Three 9 V block batteries, 36 g each, lie side by side on a flat acrylic deck in a classroom robot. Together they cover 78 mm across and 46 mm fore and aft. Something has to hold them there when a child turns the robot over, yet let a pupil pull them off by hand when they're flat.

Four screw heads stand on the deck underneath, 6.9 mm across and 1.9 high. Take the centre of their pattern as datum: they sit 26.5 mm to each side of it and 9.5 mm ahead and behind. The batteries reach from 20 mm ahead of it to 26 behind, and the deck ends 22.5 behind. The batteries must lie flat, clear of the heads. Each robot takes two of these pieces, one for each row of screws, so 4,000 a year.

Double-sided foam does this without a clip or strap. The lower adhesive is permanent and the upper one peelable, so the strip stays on the deck when the batteries come away.

The screw heads set the thickness: 3 mm of foam leaves 1.1 mm above a 1.9 mm head, so the batteries don't rock on steel as the foam squashes. Two 7.5 mm holes, 53 mm apart, clear the heads by 0.3 mm all round.

Each strip is 76 x 18 mm. That reaches under all three batteries and stays 1 mm inside their outer faces, and with the rows 19 mm apart it leaves 1 mm between strips. Upside down, the batteries pull with about 1.1 N over some 2,500 mm² of tape, which is very little; the grip is there for knocks. A steel-rule die cuts the outline and both holes in one stroke.

The part in CadQuery (millimetres):

```python
"""Battery tape. The origin is the middle of one strip's underside, on the deck: 9.5 mm ahead of the datum for one strip, 9.5 mm behind it for the other. x runs forward, y across, z up."""

import cadquery as cq

MOTOR_Y = 35
TAB_HOLE = 8.5
TAPE_L, TAPE_W, TAPE_T, TAPE_HOLE_D = 76, 18, 3, 7.5
TAB_Y = MOTOR_Y - TAB_HOLE

result = (
    cq.Workplane("XY")
    .box(TAPE_W, TAPE_L, TAPE_T, centered=(True, True, False))
    .edges("|Z")
    .fillet(0.5)
    .faces(">Z")
    .workplane(origin=(0, 0, 0))
    .pushPoints([(0, -TAB_Y), (0, TAB_Y)])  # clear the screw heads
    .hole(TAPE_HOLE_D)
)
```
